Background: the outer cover of a robotic mower's drive wheel. It hides the hub, keeps clippings out of the rim and holds the tyre's lip down. Heights are measured outward from the wheel's middle plane.

- The rim offers eight bosses, 6.5 mm across, on a radius of 104 mm, with faces at 20 and pilot holes for 2.9 mm tapping screws.
- The tyre's rubber lip lies between the bosses, from radius 97 to 117, with its top at 20.3. It must be pressed down all round.
- Outside radius 117 the tyre's flank rises to 27. Nothing may stand more than 1 mm beyond that, screw heads included.
- Hub screws reach 17 high within radius 26.
- It gets knocks from kerbs and stones, mud, sun and a garden hose.
- It is in plain view.
- 4,000 a year.

Kerb knocks and mud suggest a tough plastic that dirt doesn't cling to: polypropylene, injection moulded with a 2 mm wall. Sun makes plain polypropylene brittle, so it has to be a UV-stabilised grade.

The disc is 228 mm across, 3 mm inside the tyre's flank all round. Its edge turns down to 20, which squeezes the 20.3 mm lip by 0.3 mm. The face is slightly dished, from 26 at the edge to 20.5 near the middle, so the ribs on it end about level with the tyre's flank. A raised cap in the centre finishes it at 23.5.

A flat 2 mm face this wide would drum and warp. Sixteen round ribs, about 7 mm wide and 2.4 mm proud, run outward across it and stiffen it where they also look right. Solid ribs, with the wall under them, would make 4.4 mm of plastic, over twice the 2 mm around them, which would sink at the crowns and pull the face out of true as it cools. So each rib has a round-bottomed groove along its back, 3.4 mm wide and 2.4 mm deep, which leaves 2 mm over the crown.

At each screw an 11.6 mm boss stands on the rim's boss. The head sits in an 8 mm well on a 2 mm floor, about 1 mm below the face.

CAD program (FreeCAD, mm):

```python
"""Wheel disc."""

import math
import FreeCAD as App
import Part
from FreeCAD import Vector

DISC_R, DISC_Z, DISC_T, DISC_SCREW_R, DISC_SEAT = 114, (20.5, 26), 2, 104, 20
DISC_RIBS, DISC_SCREWS, CAP_R = 16, 8, 25
UP = Vector(0, 0, 1)


def tan(degrees):
    return math.tan(math.radians(degrees))


def sin(degrees):
    return math.sin(math.radians(degrees))


def cos(degrees):
    return math.cos(math.radians(degrees))


def outline(points):
    """A polygon through (u, v) or (u, v, corner radius)."""
    corners = [Vector(p[0], p[1], 0) for p in points]
    stops = []
    for i, p in enumerate(points):
        corner = corners[i]
        if len(p) == 2:
            stops.append([corner])
            continue
        back = (corners[i - 1] - corner).normalize()
        ahead = (corners[(i + 1) % len(corners)] - corner).normalize()
        half = back.getAngle(ahead) / 2
        inward = (back + ahead).normalize()
        setback = p[2] / math.tan(half)
        middle = corner + inward * (p[2] / math.sin(half) - p[2])
        stops.append([corner + back * setback, middle, corner + ahead * setback])
    edges = []
    for stop, following in zip(stops, stops[1:] + stops[:1]):
        if len(stop) == 3:
            edges.append(Part.Arc(*stop).toShape())
        edges.append(Part.LineSegment(stop[-1], following[0]).toShape())
    return Part.Face(Part.Wire(edges))


def spun(points, angle=360):
    """A solid of revolution about z through (r, z) or (r, z, corner radius)."""
    profile = outline(points).rotated(Vector(0, 0, 0), Vector(1, 0, 0), 90)
    return profile.revolve(Vector(0, 0, 0), UP, angle)


def circle(r, count):
    """Evenly spaced points."""
    return [(r * cos(360 * k / count), r * sin(360 * k / count)) for k in range(count)]


def disc_height(r):
    return DISC_Z[0] + (DISC_Z[1] - DISC_Z[0]) * (r - CAP_R) / (DISC_R - CAP_R)


t, (z0, z1), start, end = DISC_T, DISC_Z, CAP_R + 7, DISC_SCREW_R - 10
way = Vector(end - start, 0, disc_height(end) - disc_height(start))
slope = App.Rotation(Vector(0, 1, 0), Vector(-way.z, 0, way.x), way, "ZXY")

# the upper half of a round bar, its flat side buried in the disc
bead = spun([(0, -3.7), (3.7, -3.7, 3), (3.7, way.Length + 3.7, 3), (0, way.Length + 3.7)], 180)
bead = bead.transformed(App.Placement(Vector(start, 0, disc_height(start) - 1.3), slope).toMatrix())

# cores a rib from behind, with draft, and leaves 2 over its crown
groove = outline([(-1.75, -3), (-1.65, 0.4, 1.6), (1.65, 0.4, 1.6), (1.75, -3)]).extrude(Vector(0, 0, DISC_R - CAP_R))
groove = groove.transformed(App.Placement(Vector(CAP_R, 0, z0), slope).toMatrix())
low, high = z0 - 10, z1 + 10
ends = Part.makePolygon([
    Vector(start - 1.5 + (low - disc_height(start)) * tan(3), -5, low),
    Vector(end + 1.5 - (low - disc_height(end)) * tan(3), -5, low),
    Vector(end + 1.5 - (high - disc_height(end)) * tan(3), -5, high),
    Vector(start - 1.5 + (high - disc_height(start)) * tan(3), -5, high),
    Vector(start - 1.5 + (low - disc_height(start)) * tan(3), -5, low),
])
groove = groove.common(Part.Face(ends).extrude(Vector(0, 10, 0)))

disc = spun([(0, z0 + 3), (CAP_R - 1.5, z0 + 3, 2), (CAP_R - 0.6, z0), (CAP_R, z0), (DISC_R - 0.2, z1, 2), (DISC_R, DISC_SEAT), (DISC_R - t, DISC_SEAT), (DISC_R - t - 0.2, z1 - t - 0.1),
             (CAP_R, z0 - t), (CAP_R - 2.4, z0 - t), (CAP_R - 3.2, z0 + 1), (0, z0 + 1)])

beads, grooves = [], []
for k in range(DISC_RIBS):
    beads.append(bead.rotated(Vector(0, 0, 0), UP, 360 * k / DISC_RIBS))
    grooves.append(groove.rotated(Vector(0, 0, 0), UP, 360 * k / DISC_RIBS))

pegs, recesses, holes = [], [], []
for x, y in circle(DISC_SCREW_R, DISC_SCREWS):
    pegs.append(Part.makeCone(11.6 / 2, 11.6 / 2 + 4.4 * tan(3), 4.4, Vector(x, y, DISC_SEAT)))
    recesses.append(Part.makeCone(8 / 2, 8 / 2 + 6 * tan(8), 6, Vector(x, y, DISC_SEAT + t)))
    holes.append(Part.makeCylinder(3.2 / 2, t, Vector(x, y, DISC_SEAT)))

part = disc.multiFuse(beads).removeSplitter()
part = part.cut(grooves)
part = part.multiFuse(pegs).removeSplitter()
part = part.cut(recesses).cut(holes)

result = part.removeSplitter()
Part.show(result)
```
